This piece is the backbone of a 180 g quadcopter and carries everything else; 1,000 are needed a year, and every gram counts. From its centre, x aft, the motors stand at (±37.5, ±45.5) mm, each on four M2 screws on its x and y axes, on a 9 or 12 mm circle. A soft foot clasps the outer corner of each motor seat, in a pocket reaching 9.25 mm from the motor axis both ways. M2 posts stand at (-28.3, ±8.6) and (38.2, ±8). Upright plates enter with tabs 5 × 1.5 mm at (-35.8, ±7.75). Circuit boards use M2 screws 18.03 mm out on both axes, or squares of 16 or 20 mm parallel to them. A 12 mm lens, reaching 11 mm from a pivot at x = -42 and 10 mm above the plate, must swing past the nose. Each motor lifts 3 N; a landing pushes up with 50 N, 7.2 mm outside one motor axis in x and y.

The landing decides the section. A single arm 4.5 mm wide in 2.5 mm sheet has a modulus of 4.7 mm³, and 50 N at 51 mm gives 540 MPa, more than 7075-T6 bears. I add a strut about 4 mm wide from each motor seat to the body; with equal sharing the arm sees about 270 MPa. That still asks for 7075-T6 rather than a softer alloy.

The plate is flat, so it is drilled and routed from sheet in one piece. The windows between arms and struts have corners of at least 1.4 mm radius, which a 2.5 mm cutter can follow. Radial slots 2.2 mm wide serve both motor circles, and four diagonal ones both small board squares. A 16 mm hole in the middle and smaller openings save weight where little load passes. The nose is notched for the lens, and the outer corner of each seat reaches 9.0 mm, which leaves the foot about 0.25 mm of play.

CAD program (CadQuery, mm):

```python
"""Base plate."""

import math
import cadquery as cq

MOTOR_X, MOTOR_Y = 37.5, 45.5  # a squashed X, 118 across the diagonal
BASE_T = 2.5
PLATE_T = 1.5
NOSE_X, TAIL_X, BODY_HALF = -41, 41.4, 11.1
FRONT_POST, REAR_POST = (-28.3, 8.6), (38.2, 8)
POSTS = [(x, side * y) for x, y in (FRONT_POST, REAR_POST) for side in (-1, 1)]
M2_CLEAR = 2.2
ROTORS = [("front left", -1, -1, -1, 134), ("front right", -1, 1, 1, 2), ("rear left", 1, -1, 1, 162), ("rear right", 1, 1, -1, 298)]
ARM_W, ARM_ANGLE = 4.5, 33.7
STRUT_W, STRUT_ROOTS, STRUT_END = 4.1, {-1: 27.7, 1: 28.9}, (33.6, 35)
PAD_REACH, PAD_LOBE, PAD_WAIST, HORN, HORN_R = 8.7, 2.7, 3.4, 9.2, 4
MOTOR_PATTERNS, PAD_BORE = (9, 12), 4.2  # across opposite holes
STACK_PATTERN, SMALL_STACKS = 25.5, (16, 20)  # standard M2 stack patterns; the large one is turned 45 degrees
STACK_R = STACK_PATTERN / math.sqrt(2)
HUB_HALF, HUB_CORNER, WINDOW_TIP, WINDOW_NECK = (4.6, 13.5), 15, (29.7, 34.6), 6
VENT_D, VENT_AT = 3.6, (14.3, 4)
CENTRE_VENT_D, NOSE_VENT = 16, (7, 8, 2)  # they also save weight where the plate is hardly loaded
NOTCH_X, NOTCH_HALF = -36, 5.7
CAMERA_BAY = 14  # standard nano camera width
SIDE_Y = (CAMERA_BAY + PLATE_T) / 2
TAB_X = -35.8
TAB_SLOT = (6.2, 1.6)


def polar(r, degrees):
    return r * math.cos(math.radians(degrees)), r * math.sin(math.radians(degrees))


def rounded(corners):
    """A closed outline through corners (x, y, radius)."""
    points = [cq.Vector(x, y, 0) for x, y, _ in corners]
    outline = cq.Workplane("XY")
    for i, (_, _, r) in enumerate(corners):
        corner = points[i]
        back = (points[i - 1] - corner).normalized()
        ahead = (points[(i + 1) % len(points)] - corner).normalized()
        half = back.getAngle(ahead) / 2
        reach = r / math.tan(half)
        start, end = corner + back * reach, corner + ahead * reach
        middle = corner + (back + ahead).normalized() * (r / math.sin(half) - r)
        outline = outline.lineTo(start.x, start.y) if i else outline.moveTo(start.x, start.y)
        outline = outline.threePointArc((middle.x, middle.y), (end.x, end.y))
    return outline.close()


def both_sides(corners):
    """The corners of one side, followed by their mirror images across the x axis."""
    return [*corners, *[(x, -y, r) for x, y, r in reversed(corners) if y]]


def arm_edge(x, side):
    """Where the outer (1) or inner (-1) edge of an arm lies at x; its middle line starts at the side stack screw."""
    return STACK_R + x * math.tan(math.radians(ARM_ANGLE)) + side * ARM_W / 2 / math.cos(math.radians(ARM_ANGLE))


def pad_corners():
    """The lobes of a motor pad, from the arm's outer edge round the horn to the strut."""
    reach, lobe = PAD_REACH, PAD_LOBE
    return [(-reach, lobe, lobe - 0.1), (-PAD_WAIST, PAD_WAIST, 2), (-lobe, reach, lobe - 0.1), (HORN, HORN, HORN_R),
            (reach, -lobe, lobe - 0.1), (PAD_WAIST, -PAD_WAIST, 2), (lobe, -reach + 0.2, lobe - 0.1)]


def nose_notch():
    return [(NOTCH_X + 0.6, NOTCH_HALF - 2.2, 4.5), (NOSE_X, NOTCH_HALF + 0.4, 1.2)]


def make_base_plate():
    def quarter(end):
        pad = [(MOTOR_X + x, MOTOR_Y + y, r) for x, y, r in pad_corners()]
        root = MOTOR_X - PAD_REACH - 0.6
        corners = [(root, arm_edge(root, 1), 5), *pad, (*STRUT_END, 5), (STRUT_ROOTS[end], BODY_HALF, 2.5)]
        return [(end * x, y, r) for x, y, r in corners]

    plate = rounded(both_sides([*nose_notch(), (NOSE_X, BODY_HALF, 1.5), *quarter(-1)[::-1], (0, arm_edge(0, 1), 5), *quarter(1), (TAIL_X, BODY_HALF, 3)])).extrude(BASE_T)

    for _, sx, sy, _, _ in ROTORS:  # the windows between arms and struts
        neck = STRUT_ROOTS[sx] - STRUT_W - 1.3
        window = [(neck, WINDOW_NECK, 1.4), (*WINDOW_TIP, 2.5), (HUB_HALF[0], arm_edge(HUB_HALF[0], -1), 2), (*HUB_HALF, 1.5), (HUB_CORNER, HUB_HALF[1], 2), (neck - 2.4, WINDOW_NECK + 0.8, 1.4)]
        plate = plate.cut(rounded([(sx * x, sy * y, r) for x, y, r in window]).extrude(BASE_T))

    motor_slots = (  # motor slots for both patterns
        cq.Workplane("XY")
        .polarArray(sum(MOTOR_PATTERNS) / 4, 0, 360, 4)
        .slot2D((MOTOR_PATTERNS[1] - MOTOR_PATTERNS[0]) / 2 + M2_CLEAR, M2_CLEAR)
        .extrude(BASE_T)
    )
    for _, sx, sy, _, _ in ROTORS:
        plate = plate.cut(motor_slots.translate((sx * MOTOR_X, sy * MOTOR_Y, 0)))

    nose_vent = (
        cq.Workplane("XY", origin=(FRONT_POST[0], 0, 0))
        .rect(*NOSE_VENT[:2])
        .extrude(BASE_T)
        .edges("|Z")
        .fillet(NOSE_VENT[2])
    )
    return (
        plate.cut(nose_vent)
        .rarray(2 * MOTOR_X, 2 * MOTOR_Y, 2, 2)
        .circle(PAD_BORE / 2)
        .cutBlind(BASE_T)
        .polarArray(sum(SMALL_STACKS) / 2 / math.sqrt(2), 45, 360, 4)
        .slot2D((SMALL_STACKS[1] - SMALL_STACKS[0]) / math.sqrt(2) + M2_CLEAR, M2_CLEAR)
        .cutBlind(BASE_T)
        .rarray(2 * VENT_AT[0], 2 * VENT_AT[1], 2, 2)
        .circle(VENT_D / 2)
        .cutBlind(BASE_T)
        .pushPoints([(0, 0)])
        .circle(CENTRE_VENT_D / 2)
        .cutBlind(BASE_T)
        .pushPoints([(TAB_X, SIDE_Y), (TAB_X, -SIDE_Y)])
        .slot2D(*TAB_SLOT)
        .cutBlind(BASE_T)
        .pushPoints([*POSTS, *[polar(STACK_R, a) for a in range(0, 360, 90)]])
        .circle(M2_CLEAR / 2)
        .cutBlind(BASE_T)
    )


result = make_base_plate()
```
